On the wet side of a propeller drive, a ring magnet has to be fixed to the shaft. Datum is a shoulder where the shaft steps from 4 mm to a 5 mm journal; forward is toward the thin end, which is knurled. The magnet is 18 × 10 × 10 and must lie from 2.7 to 12.7 forward. A thin can, 18.1 bore, is pushed over the magnet from the front and bonded; its open end comes to 0.7 forward, and this part must close it. Just behind the datum, with 0.3 play, stands a plastic bearing flange, 11 across with a 5.05 bore. Going astern, the shaft's 13 N thrust has to pass into that flange at 3,800 rpm, with water as the only lubricant. Torque peaks at 0.15 N m. Sea water. 120 a year.

One turned piece does three jobs: it holds the magnet, closes the can and runs against the bearing. Stainless 316 suits salt water and takes a polish.

The 3.97 mm bore is pressed over the knurl until the hub meets the shoulder, so the shaft itself sets the play. Peak torque puts 0.15 ÷ 0.002 = 75 N on the knurl. The magnet's seat is 9.94 mm, with 0.03 a side for glue and a chamfer to lead it on.

Behind the magnet is a flange of 18.04 mm, 2.7 thick. The can covers 2 mm of it for the bond; the last 0.7 stands out behind it. The flange's rear face is polished. On the bearing's 75 mm², 13 N gives 0.17 MPa.

CAD program (CadQuery, mm):

```python
"""Magnet hub. The shaft's shoulder, the datum, is at z = HUB_END = 97.7, and forward is -z."""

import cadquery as cq

EDGE = 0.4
END_PLAY = 0.3
MAGNET_AT = 85
MAGNET_L = 10
INNER_MAGNET = (18, 10)
GLUE_GAP = 0.06
CAN_BORE = 18.1
HUB_FLANGE_D, HUB_BORE = CAN_BORE - GLUE_GAP, 3.97
BELL_PILOT_AT = 99
WET_FLANGE_T = 1
HUB_END = BELL_PILOT_AT - WET_FLANGE_T - END_PLAY

seat, end = (INNER_MAGNET[1] - GLUE_GAP) / 2, MAGNET_AT + MAGNET_L
hub = (
    cq.Workplane("XZ")
    .polyline([
        (HUB_BORE / 2, MAGNET_AT),
        (seat - EDGE, MAGNET_AT),
        (seat, MAGNET_AT + EDGE),
        (seat, end),
        (HUB_FLANGE_D / 2, end),
        (HUB_FLANGE_D / 2, HUB_END),
        (HUB_BORE / 2, HUB_END),
    ])
    .close()
    .revolve(360, (0, 0, 0), (0, 1, 0))
)

result = hub
```
